When a small boat meets a quay, a corner roller takes up to 1,000 N sideways. This part passes that push from the roller's steel plate to the hull's wall. Datum: x aft from midships, y to starboard, z up from the keels.

- Hull flange underside: z 338. The wall's line there is an arc of radius 6,339, at y 490 amidships. At the bow it is a hollow arc of radius 992, at x -603 on the centreline. Corner radius 14, root fillet 16. Downward, the side leans in 2° and the bow 2.5°.
- Roller plate: z 328 to 334, its inner edge 12 outside the wall's line.
- M5 screws at (-712, 402), (-677, 476) and (-582, 485).
- A rub rail's lip starts 36 outside the wall's line, z 334 to 338.
- Rollers at (-758, 468) and (-713, 512).
- Wet, salt, sunlit.
- 100 a year.

The back has to match a curved, leaning wall and its fillet, so I print it in PA12 and take the back directly from the hull's surface. A flat block would touch at one line only.

It has two steps. A 4 mm pad fills the gap between flange and plate, so the three screws clamp solid material. It ends 35 mm out, 1 mm short of the rub rail. A skirt 12 mm deep stands between the wall and the plate's inner edge, with 0.1 mm of play for assembly. It ends 2 mm below the plate, so the plate bears over its full 6 mm.

Along the side, at least 110 mm of edge can bear, so 1,000 N gives a mean of 1,000 / (110 × 6) = 1.5 MPa. But the outer roller stands at the front end of that edge, so the push crowds there. If only 20 mm took it all, that would be 1,000 / (20 × 6) = 8.3 MPa, still far below the 40 MPa or so that printed PA12 stands. The ends stop 16 mm past the outer screws. The holes are 5.5 mm.

The model, in build123d:

```python
"""Starboard bow chock."""

import functools
import math
from build123d import *

WALL, DECK_WALL = 6, 5.2
FLANGE_Z, FLANGE_W, FLANGE_CORNER = 338, 46, 34
SEAL_GAP = 3
DECK_Z = FLANGE_Z + WALL + SEAL_GAP
DECK_TOP = DECK_Z + DECK_WALL
BEAM_HALF, STEM_X, STEM_Y, BOW_X, STERN_X = 490, -711, 450, -603, 715  # plan at the flange
SIDE_R = (STEM_X ** 2 + (BEAM_HALF - STEM_Y) ** 2) / (2 * (BEAM_HALF - STEM_Y))
BOW_R = (STEM_Y ** 2 + (BOW_X - STEM_X) ** 2) / (2 * (BOW_X - STEM_X))
SIDE_DRAFT = 2
BOW_RAKE = 2.5
STERN_RAKE = 5
EDGE_R = 14
ROOT_R = 16
CHINE_Z = 80
INNER_CHINE_Z, KEEL_IN, KEEL_OUT = 35, 345, 440  # full bilges keep the mouth about 125 clear of the water
ROOF_Z, TUNNEL_Y, TUNNEL_R, TUNNEL_DRAFT = 300, 321, 11, 1  # tunnel amidships
MOUTH_X, MOUTH_Y, MOUTH_R, ENTRY_END = -690, 404, 35, -400  # the tunnel flares to the stems
STEM_KEEL_IN, STEM_KEEL_OUT = 419, 432
FOREFOOT_X, FOREFOOT_Z, FOREFOOT_R = -592, 108, 110
CUT_UP_Z, CUT_UP_FROM, CUT_UP_TO, CUT_UP_R = 112, 313, 545, 30  # raised stern over the thruster
RUB_LIP = 4
M5_FREE = 5.5
BOLT_OUT = 22  # bolt line, outside the hull wall's line
CORNER_BOLT_Y = 402
BOW_CORNER_BOLT_X = (-677, -582)
HANDLE_X = (-239, 583)
HANDLE_BOLTS = 176
ROLLER_PLATE_OUT = 12
CHOCK_H, CHOCK_OUT, CHOCK_END, CHOCK_PLAY = 12, 35, 16, 0.1  # fills the flange's root over each plate, so that a quay pushes on the hull's wall


def cos(a):
    return math.cos(math.radians(a))


def tan(a):
    return math.tan(math.radians(a))


def side_y(x, out=0.0):
    """Half breadth at x of the flange's root line, moved outward by out."""
    return BEAM_HALF - SIDE_R + math.sqrt((SIDE_R + out) ** 2 - x * x)


def bow_x(y, out=0.0):
    return BOW_X - BOW_R + math.sqrt((BOW_R - out) ** 2 - y * y)


def plan(z, side, bow, stern, corner):
    """The boat's outline: bowed sides, hollow bow and straight stern, each moved outward."""
    x, aft = STEM_X, STERN_X + stern
    for _ in range(20):
        y = side_y(x, side)
        x = bow_x(y, bow)
    with BuildSketch(Plane.XY.offset(z)) as outline:
        with BuildLine():
            ThreePointArc((x, -y), (0, -side_y(0, side)), (aft, -side_y(aft, side)))
            Line((aft, -side_y(aft, side)), (aft, side_y(aft, side)))
            ThreePointArc((aft, side_y(aft, side)), (0, side_y(0, side)), (x, y))
            ThreePointArc((x, y), (bow_x(0, bow), 0), (x, -y))
        make_face()
        if corner:
            fillet(outline.vertices(), corner)
    return outline.sketch


def rim(z, out):
    """An outline parallel to the flange's edge."""
    return plan(z, out, out, out, max(FLANGE_CORNER + out - FLANGE_W, 8 + out / 2))


def shifted(points, gaps):
    """A chain of straight lines, each moved to its left by its gap."""
    lines = []
    for a, b, gap in zip(points, points[1:], gaps):
        way = (Vector(b) - Vector(a)).normalized()
        lines.append((Vector(a) + Vector(-way.Y, way.X) * gap, way))
    corners = [p + u * ((q - p).cross(v).Z / u.cross(v).Z) for (p, u), (q, v) in zip(lines, lines[1:])]
    return [(p.X, p.Y) for p in (lines[0][0], *corners, lines[-1][0] + Vector(points[-1]) - Vector(points[-2]))]


def corner_arc(before, at, after, radius):
    """Start, middle and end of the arc that rounds a corner."""
    at = Vector(at)
    a, b = (Vector(before) - at).normalized(), (Vector(after) - at).normalized()
    half = math.acos(a.dot(b)) / 2
    return at + a * radius / math.tan(half), at + (a + b).normalized() * (radius / math.sin(half) - radius), at + b * radius / math.tan(half)


def rounded(points, radii):
    """A closed outline through the corners, each with its radius."""
    arcs = [corner_arc(points[k - 1], p, points[(k + 1) % len(points)], r) for k, (p, r) in enumerate(zip(points, radii))]
    edges = []
    for arc, following, radius in zip(arcs, arcs[1:] + arcs[:1], radii):
        if radius:
            edges.append(Edge.make_three_point_arc(*arc))
        edges.append(Edge.make_line(arc[2], following[0]))
    return Wire(edges)


def outline_face(points, radii):
    face = Face(rounded(points, radii if isinstance(radii, list) else [radii] * len(points)))
    return face if face.normal_at().Z > 0 else -face


def lifted(place, by):
    return place * Pos(0, 0, by)


def drills(holes, depth=WALL):
    """Drill bodies for a list of (place, diameter), through a wall under the place."""
    return [lifted(place, -depth - 1) * Solid.make_cylinder(d / 2, depth + 2) for place, d in holes]


def handle_place(x, s):
    """A handle stands on the chord between its two bolts."""
    a, b = (Vector(end, s * side_y(end, BOLT_OUT), DECK_TOP) for end in (x - HANDLE_BOLTS / 2, x + HANDLE_BOLTS / 2))
    return Plane(origin=(a + b) / 2, x_dir=b - a, z_dir=(0, 0, 1)).location


def handle_bolt(x, s, end):
    at = (handle_place(x, s) * Pos(end * HANDLE_BOLTS / 2, 0)).position
    return at.X, at.Y


def roller_plate_bolts(stern):
    """The three bolts of a starboard roller plate, from the boat's end round to its side; aft, the last two are the handle's."""
    if stern:
        return [(STERN_X + BOLT_OUT, CORNER_BOLT_Y), *(handle_bolt(HANDLE_X[1], 1, end) for end in (1, -1))]
    return [(bow_x(CORNER_BOLT_Y, BOLT_OUT), CORNER_BOLT_Y), *((x, side_y(x, BOLT_OUT)) for x in BOW_CORNER_BOLT_X)]


def core_plan(z):
    return plan(z, *(-(FLANGE_Z - z) * tan(a) - EDGE_R / cos(a) for a in (SIDE_DRAFT, BOW_RAKE, STERN_RAKE)), 0)


def bottom_line(x, inset):
    """Half a section of the underside at x: roof, tunnel wall, inner chine, keel and outer bilge; and the tunnel's radius."""
    entry = max(0.0, (ENTRY_END - x) / (ENTRY_END - MOUTH_X))
    flare, slope = entry ** 2, 2 * entry * (MOUTH_Y - TUNNEL_Y) / (ENTRY_END - MOUTH_X)
    wall = TUNNEL_Y + (MOUTH_Y - TUNNEL_Y) * flare
    keel_in, keel_out = KEEL_IN + (STEM_KEEL_IN - KEEL_IN) * flare, KEEL_OUT + (STEM_KEEL_OUT - KEEL_OUT) * flare
    chine = side_y(x, -(FLANGE_Z - CHINE_Z) * tan(SIDE_DRAFT))
    corners = [(0, ROOF_Z), (wall, ROOF_Z), (wall + (ROOF_Z - INNER_CHINE_Z) * tan(TUNNEL_DRAFT), INNER_CHINE_Z), (keel_in, 0), (keel_out, 0), (3 * chine - 2 * keel_out + 6, 3 * CHINE_Z)]
    gaps = [inset, inset * math.hypot(1, slope), inset * math.hypot(1, 0.7 * slope), inset, inset]
    return shifted(corners, gaps), TUNNEL_R + (MOUTH_R - TUNNEL_R) * flare + inset


def at_height(a, b, z):
    """The (y, z) point of the line through a and b."""
    return a[0] + (b[0] - a[0]) * (z - a[1]) / (b[1] - a[1]), z


def tunnel_section(x):
    (_, roof, chine, keel, _, _), radius = bottom_line(x, EDGE_R)
    half = [roof, chine, at_height(chine, keel, 0)]
    return rounded([(x, y, z) for y, z in half] + [(x, -y, z) for y, z in half[::-1]], [radius, 0, 0, 0, 0, radius])


def bilge_section(x):
    keel, bilge = bottom_line(x, EDGE_R)[0][-2:]
    return Wire.make_polygon([(x, y, z) for y, z in (at_height(keel, bilge, 0), at_height(keel, bilge, 2 * CHINE_Z), (700, 2 * CHINE_Z), (700, 0))])


def hull_core():
    """The hull less its edge radius all round, with sharp edges; both of its skins are offset from this."""
    stations = range(-695, 710, 70)
    with BuildPart() as core:
        loft([core_plan(EDGE_R), core_plan(FLANGE_Z + 40)], ruled=True)
        add(Solid.make_loft([tunnel_section(x) for x in stations]), mode=Mode.SUBTRACT)
        bilge = Solid.make_loft([bilge_section(x) for x in stations])
        add([bilge, bilge.mirror(Plane.XZ)], mode=Mode.SUBTRACT)
        with BuildSketch(Plane.XZ):
            run = CUT_UP_TO - CUT_UP_FROM
            cut_up = shifted([(CUT_UP_FROM - run / 4, -CUT_UP_Z / 4), (CUT_UP_TO, CUT_UP_Z), (800, CUT_UP_Z)], [EDGE_R, EDGE_R])
            add(outline_face([*cut_up, (800, -40)], [0, CUT_UP_R + EDGE_R, 0, 0]))
            with Locations((FOREFOOT_X, FOREFOOT_Z)):
                Rectangle(150, 150, align=Align.MAX)
                Circle(FOREFOOT_R - EDGE_R, mode=Mode.SUBTRACT)
        extrude(amount=600, both=True, mode=Mode.SUBTRACT)
    return core.part.solid()


def inner_edges(part, z):
    """Round the opening of the flat face at this height."""
    return part.faces().filter_by(Plane.XY).filter_by(lambda face: abs(face.center().Z - z) < 0.01)[0].inner_wires()[0].edges()


@functools.cache
def hull_body(inset):
    with BuildPart() as body:
        skin = hull_core().offset_3d([], EDGE_R - inset, tolerance=0.001)
        add(Solid(Shell(skin.faces().sort_by(Axis((0, 0, 0), (3, 2, 1))))))
        extrude(rim(FLANGE_Z + inset, FLANGE_W + 30), 80)
        fillet(inner_edges(body.part, FLANGE_Z + inset), ROOT_R + inset)
    return body.part


stern = False
s = 1

bolts = [(x, s * y) for x, y in roller_plate_bolts(stern)]
end = 1 if stern else -1
with BuildPart() as chock:
    extrude(rim(FLANGE_Z, CHOCK_OUT), -RUB_LIP)
    extrude(rim(FLANGE_Z, ROLLER_PLATE_OUT - CHOCK_PLAY), -CHOCK_H)
    with BuildSketch(Plane.XY.offset(FLANGE_Z)):
        with Locations((bolts[-1][0] - end * CHOCK_END, bolts[0][1] - s * CHOCK_END)):
            Rectangle(BEAM_HALF, BEAM_HALF, align=tuple(Align.MIN if way > 0 else Align.MAX for way in (end, s)))
    extrude(amount=-CHOCK_H, mode=Mode.INTERSECT)
    add(hull_body(0), mode=Mode.SUBTRACT)
    add(drills([(Pos(x, y, FLANGE_Z), M5_FREE) for x, y in bolts], RUB_LIP), mode=Mode.SUBTRACT)

result = chock.part
```
